Uppermost deck in a robot's body. x forward, y left from the middle; holes as (x, y).

- Uprights below: M5, x ±148 and ±192, y −158 and 133.
- Tower brace: M5 (−65, 135), (5, 135); up to 600 N sideways, from tower bolts 24 under the plate; brace 100 wide. Tower: x −167 to 107 beyond y = 158.
- Covers: M5 (148, ±198), (−148, −198), (−183, 196).
- Hood posts: M4 pairs, 13 apart square to the nearest cover wall, round (107, −185), (−69, −186), (207, 82), (−194, 82).
- Light carrier: M5 (143, −20), (143, 70). Switch bracket: M4 (22, −168), (44, −168).
- Fans, 80 mm: (−90, −114), (0, −114).
- Network switch: M4, 170 × 60 round (−60, −25).
- Scanner: M3 (190, ±22). Sensor brackets: M4 (228, ±48), (−216, ±48).
- Antennas, M12: (222, −112), (222, −174).
- Four 24 mm cable ways.

Cover walls stand 267 ahead, 256 behind, 245 aside. 300 yearly.

Everything here screws to one level, so a flat plate is enough. It is 3 mm 5052, laser-cut without a bend and powder-coated. One program cuts all the holes, and nothing needs drilling.

The edge follows the covers' outline about 9 mm inside their walls, which leaves room for their brackets. A notch from x = −169 to 109 lets the tower pass.

Where the mating part has no thread of its own, the plate has holes for clinch nuts, since 3 mm is thin for a thread that is used at every service. The uprights, sensor brackets, network switch and scanner bring their own threads and get clearance holes.

The brace's 600 N enters the plate at two M5 clinch nuts. The screws stand clear in the 6.4 mm holes, so the nuts' shanks bear, about 0.9 mm deep: 300 / (6.4 × 0.9) = 52 MPa of bearing pressure. The tower's bolts pull 25.5 mm below the plate's middle, which also bends it by up to 600 × 25.5 = 15,300 N mm. Over the brace's 100 mm of width alone that is 15,300 / (100 × 3² / 6) = 102 MPa. 5052-H32 yields at about 190 MPa, so the plate holds both.

Each fan blows through a 76 mm opening and is held at two opposite corners. The cable ways are 30 mm holes for grommets, and pairs of small slots take cable ties.

The model, in CadQuery:

```python
"""Top deck."""

import math
import cadquery as cq

FRONT, REAR, LEFT, RIGHT = (1, 0, 0), (-1, 0, 0), (0, 1, 0), (0, -1, 0)
BOTH = (1, -1)
WALL = 3
DRAFT = 1.5
END_CROWN, SIDE_CROWN, HOOD_CROWN, CORNER_R = 1600, 5000, 2500, 42
LOWER = {"z": 293, "rear": (308, 7.5), "front": (303, 5), "side": (281, 5)}
HOOD = {"z": 687, "rear": (256, 10), "front": (268, 8), "side": (246, 8)}
GLUE_LINE = 0.1
TOWER_X = -30
TOWER_HALF = 137
THIN = 2
THICK = 3
TOP_DECK = 666      # upper face
UPRIGHT_X = 170
UPRIGHT_Y = (-175, 150)
SPINE = (100, 50, 4)
SPINE_FACE = 208
SPINE_BACK = SPINE_FACE - SPINE[1]
CLEAT_HOLE = 41
HANGER_Z = 712
HANGER_IN = 26
CARRIER_X = 160
FAN = (80, 15)
FAN_HOLES = 71.5
GROMMET = (24, 30, 34)      # bore, hole, rim
CLEAR = {3: 3.4, 4: 4.5, 5: 5.5, 6: 6.6, 8: 9}
CLINCH = {4: (5.4, 7.9, 2), 5: (6.4, 8.7, 2)}      # hole, body, height


def corners(x, y, length, width):
    return [(x + i * length / 2, y + j * width / 2) for i in BOTH for j in BOTH]


def slope(degrees):
    return math.tan(math.radians(degrees))


def reach(band, face, z):
    return band[face][0] - (z - band["z"]) * slope(band[face][1])


def disc(x, y, z, radius):
    """A disc through the deck, with its seam turned away from the outline."""
    return (
        cq.Workplane("XY", origin=(x, y, z - 2 * THICK))
        .transformed(rotate=(0, 0, 45))
        .circle(radius)
        .extrude(4 * THICK)
    )


def half_plate(end, z, inset, band=LOWER):
    """Half of a deck, to a band's outline at a height."""
    face = "front" if end > 0 else "rear"
    yaw = math.radians(DRAFT)
    plate = (
        cq.Workplane("XY", origin=(end * 165, 0, z - THICK))
        .rect(330, 640)
        .extrude(THICK)
        .intersect(disc(end * (reach(band, face, z) - END_CROWN), 0, z, END_CROWN - inset))
    )
    for side in BOTH:
        x = -end * SIDE_CROWN * math.sin(yaw)
        y = side * (reach(band, "side", z) - SIDE_CROWN * math.cos(yaw))
        plate = plate.intersect(disc(x, y, z, SIDE_CROWN - inset))
    return plate.edges("|Z").filter(lambda e: end * e.Center().x > 100).fillet(CORNER_R - inset)


def against(band, face, way, radius, start, depths, yaw=0):
    """Points at some depths inward from a cover's inside, where a line from start meets its crowned, leaning face."""
    distance, lean = band[face]
    turn = math.radians(yaw)
    out = cq.Vector(
        way[0] * math.cos(turn) - way[1] * math.sin(turn),
        way[0] * math.sin(turn) + way[1] * math.cos(turn),
        0,
    )
    way, start = cq.Vector(*way), cq.Vector(*start)
    normal = (out + cq.Vector(0, 0, slope(lean))).normalized()
    up = (cq.Vector(0, 0, 1) - out * slope(lean)).normalized()
    centre = way * distance + cq.Vector(0, 0, band["z"]) - normal * radius

    # the line, seen along the crown's axis
    p = start - centre
    p = p - up * p.dot(up)
    d = way - up * way.dot(up)
    a, b, c = d.dot(d), p.dot(d), p.dot(p) - (radius - WALL) ** 2
    travel = (-b + math.sqrt(b * b - a * c)) / a

    hit = start + way * travel
    skin = p + d * travel
    inward = cq.Vector(-skin.x, -skin.y, 0).normalized()
    return [((hit + inward * depth).x, (hit + inward * depth).y) for depth in depths]


UPRIGHT_TOPS = [
    (end * UPRIGHT_X + side * 22, y)
    for y in (UPRIGHT_Y[0] + 17, UPRIGHT_Y[1] - 17)
    for end in BOTH
    for side in BOTH
]
BRACE_FEET = [(TOWER_X + side * 35, SPINE_BACK - 23) for side in BOTH]
EYE_FEET = [(x, y) for x in (250 - 22, -238 + 22) for y in (-48, 48)]
SCANNER_HOLES = [(212 - 22, -22), (212 - 22, 22)]
FANS = [(-90, -114), (0, -114)]
FAN_SCREWS = [(x + side * FAN_HOLES / 2, y + side * FAN_HOLES / 2) for x, y in FANS for side in BOTH]
SWITCH_FEET = corners(-60, -25, 170, 60)
SERVICE_FEET = [(33 + side * 11, -185 + 17) for side in BOTH]
CARRIER_FEET = [(CARRIER_X - 17, y) for y in (-20, 70)]
ANTENNAS = [(222, y) for y in (-112, -174)]      # in the hood's corner, where the scanner has no slot
EYE_BARREL = (12, 12)
GROMMETS = [(110, 110), (-185, 40), (25, 100), (-25, -185)]
TIES_ALONG_Y = [(95, -30), (65, 50), (-185, -20)]
TIES_ALONG_X = [(-40, 60)]

TOP_CLEATS = []
for end, x, side in ((1, 150, -1), (1, 150, 1), (-1, 150, -1), (-1, 186, 1)):
    TOP_CLEATS += against(
        LOWER, "side", (0, side, 0), SIDE_CROWN, (end * x, 0, TOP_DECK + THIN), [CLEAT_HOLE], -side * end * DRAFT
    )

HOOD_POST_FEET = []
for x, y, face, way, radius in (
    (-70, 0, "side", RIGHT, HOOD_CROWN),
    (109, 0, "side", RIGHT, HOOD_CROWN),
    (0, 85, "front", FRONT, END_CROWN),
    (0, 85, "rear", REAR, END_CROWN),
):
    HOOD_POST_FEET += against(
        HOOD, face, way, radius, (x, y, HANGER_Z), [GLUE_LINE + HANGER_IN + THICK + foot for foot in (17, 30)]
    )

tower = (
    cq.Workplane("XY", origin=(TOWER_X, SPINE_BACK + 99, TOP_DECK - 2 * THICK))
    .rect(2 * TOWER_HALF + 4, 200)
    .extrude(4 * THICK)
    .edges("|Z")
    .fillet(5)
)

# a pair of slots for each cable tie
tie_slots = (
    cq.Workplane("XY", origin=(0, 0, TOP_DECK - 2 * THICK))
    .pushPoints([(x + side * 4.5, y) for x, y in TIES_ALONG_Y for side in BOTH])
    .rect(3.5, 7)
    .pushPoints([(x, y + side * 4.5) for x, y in TIES_ALONG_X for side in BOTH])
    .rect(7, 3.5)
    .extrude(4 * THICK)
    .edges("|Z")
    .fillet(1)
)

deck = half_plate(1, TOP_DECK, 12).union(half_plate(-1, TOP_DECK, 12)).cut(tower)
deck = (
    deck.copyWorkplane(cq.Workplane("XY", origin=(0, 0, TOP_DECK)))
    .pushPoints(UPRIGHT_TOPS)
    .hole(CLEAR[5])
    .pushPoints(BRACE_FEET + TOP_CLEATS + CARRIER_FEET)
    .hole(CLINCH[5][0])
    .pushPoints(HOOD_POST_FEET + SERVICE_FEET + FAN_SCREWS)
    .hole(CLINCH[4][0])
    .pushPoints(EYE_FEET + SWITCH_FEET)
    .hole(CLEAR[4])
    .pushPoints(SCANNER_HOLES)
    .hole(CLEAR[3])
    .pushPoints(FANS)
    .hole(FAN[0] - 4)
    .pushPoints(ANTENNAS)
    .hole(EYE_BARREL[0] + 0.3)
    .pushPoints(GROMMETS)
    .hole(GROMMET[1])
    .cut(tie_slots)
)

result = deck
```
